2,500 times a year, a server's electronics tray needs a panel that closes its rear between the tray's left wall and the power supplies' housing, 341.45 mm to the right. Measured from that wall and the tray's floor, four network jacks (16 x 13.5 mm) are centred 67.5, 89.5, 111.5 and 133.5 mm across and 12.75 mm up. A power button is at 151.5 and a recessed reset at 163.5, both 11 mm up. Two low-profile PCIe brackets are centred at 230.7 and 251.0, with 58 mm high port areas centred 43.7 mm up. Their tabs lie 80.2 mm up and take M3 screws 6 mm behind the panel's front face. An M3 lock screw enters at 9.0, 72.2 mm up. The tray ends 19 mm behind that face. Up to 53 l/s of warm air must leave here, while openings stay small against radio leakage.

Air wants open area and screening wants small holes, so I fill the free surface with 4.8 mm square holes at 6 mm pitch. There are 486 of them, 112 cm² in all, and 53 l/s passes at about 4.7 m/s. The webs are 1.2 mm wide.

The panel is 1 mm galvanised steel, punched and folded, which suits so many equal holes without a special tool. Four flanges make it stiff and give weld faces: the lower one lies on the tray's floor, and the two side ones run forward along the wall and the supply housing.

The top flange runs back 19 mm, level with the bracket tabs, and serves as their shelf. Collars drawn from the sheet give the two card screws and the lock screw more M3 thread than 1 mm alone. The jack openings are 1 mm smaller than the jacks, so their edges cover the gap. The reset sits behind a 3 mm pinhole, safe from a stray finger.

The model, in CadQuery:

```python
"""Rear panel.

The inside of the tray's left wall is x = -217.5, the top of its floor z = 3.3,
and the panel's front face y = 665; y grows towards the rear.
"""

import cadquery as cq

T, R = 1.0, 1.0  # chassis sheet and its inside bend radius
BEND = T + R
PAN_X = 218.5
PAN_Z = 2.3
PAN_YS = (130, 684)
PANEL_Y, SHELF_Z = 665, 83.5
BOARD_Z = 7.3
BOARD_T = 2
BOARD_TOP = BOARD_Z + BOARD_T
SLOT_XS = (20, 40.32)
BRACKET_X = -6.8
CARD_WINDOW = (12.7, 58)
BUTTON_XS, BUTTON_HOLES, SWITCH = (-66, -54), (9, 3), (8, 8, 10)  # power, and reset behind a pinhole
JACK_XS = [-150 + 22 * i for i in range(4)]  # RJ45
PSU = (73.5, 185, 40)
PSU_X = 162
PSU_PLAY = 0.3
BAY_X = PSU[0] / 2 + PSU_PLAY
CAM_TAB_ZS = (70, 81)
THUMB_X = 208.5
THUMB_Z = sum(CAM_TAB_ZS) / 2

COLLAR = {"tap": 3, "h": 1.1}
PANEL_XS = (T - PAN_X, PSU_X - BAY_X - T)
CARD_SCREWS = [(x + BRACKET_X, PANEL_Y + 6) for x in SLOT_XS]
JACK = (16, 21, 13.5)
GRILLE, GRILLE_PITCH = 4.8, 6  # square vent holes
GRILLES = (((-99, 53), (34, 9)), ((-183, 17), (8, 3)), ((-21, 17), (8, 3)), ((83, 44), (11, 12)))  # middle, count


def across(x=0, z=0):
    """Workplane just behind the panel, with x and z as its axes; its normal points to the front."""
    return cq.Workplane("XZ", origin=(x, y + T, z))


(x0, x1), y, z0, z1 = PANEL_XS, PANEL_Y + T / 2, PAN_Z + T, SHELF_Z

# panel with its top and bottom flanges
panel = (
    cq.Workplane("YZ", origin=(x0 + BEND, 0, 0))
    .moveTo(PAN_YS[1], z1)
    .lineTo(PANEL_Y + BEND, z1)
    .tangentArcPoint((PANEL_Y, z1 - BEND), relative=False)
    .lineTo(PANEL_Y, z0 + BEND)
    .tangentArcPoint((PANEL_Y + BEND, z0), relative=False)
    .lineTo(y + 12, z0)
    .lineTo(y + 12, z0 + T)
    .lineTo(PANEL_Y + BEND, z0 + T)
    .tangentArcPoint((PANEL_Y + T, z0 + BEND), relative=False)
    .lineTo(PANEL_Y + T, z1 - BEND)
    .tangentArcPoint((PANEL_Y + BEND, z1 - T), relative=False)
    .lineTo(PAN_YS[1], z1 - T)
    .close()
    .extrude(x1 - x0 - 2 * BEND)
)

# side flanges
for x, s in ((x0, 1), (x1, -1)):
    flange = (
        cq.Workplane("XY", origin=(x, 0, 12))
        .moveTo(s * (5 + T / 2), PANEL_Y + T)
        .lineTo(s * BEND, PANEL_Y + T)
        .tangentArcPoint((0, PANEL_Y - R), relative=False)
        .lineTo(0, y - 12)
        .lineTo(s * T, y - 12)
        .lineTo(s * T, PANEL_Y - R)
        .tangentArcPoint((s * BEND, PANEL_Y), relative=False)
        .lineTo(s * (5 + T / 2), PANEL_Y)
        .close()
        .extrude(64)
    )
    panel = panel.union(flange)

# jacks, card windows and buttons
panel = panel.cut(
    across()
    .pushPoints([(x, BOARD_TOP + JACK[2] / 2) for x in JACK_XS])
    .rect(JACK[0] - 1, JACK[2] - 1)
    .extrude(2 * T)
)
panel = panel.cut(
    across().pushPoints([(x + BRACKET_X, 47) for x in SLOT_XS]).rect(*CARD_WINDOW).extrude(2 * T)
)
for x, d in zip(BUTTON_XS, BUTTON_HOLES):
    panel = panel.cut(across(x, BOARD_TOP + SWITCH[2] / 2).circle(d / 2).extrude(2 * T))

# extruded collars for the card screws and the thumbscrew
collar_planes = [cq.Plane((x, v, SHELF_Z - T), (0, 1, 0), (0, 0, -1)) for x, v in CARD_SCREWS]
collar_planes.append(cq.Plane((-THUMB_X, PANEL_Y, THUMB_Z), (1, 0, 0), (0, -1, 0)))
for plane in collar_planes:
    collar = cq.Workplane(plane).circle((COLLAR["tap"] + T) / 2).extrude(COLLAR["h"])
    bore = cq.Workplane(plane).workplane(offset=-T).circle(COLLAR["tap"] / 2).extrude(T + COLLAR["h"])
    panel = panel.union(collar).cut(bore)

for middle, count in GRILLES:
    vents = across(*middle).rarray(GRILLE_PITCH, GRILLE_PITCH, *count).rect(GRILLE, GRILLE).extrude(2 * T)
    panel = panel.cut(vents)

result = panel
```
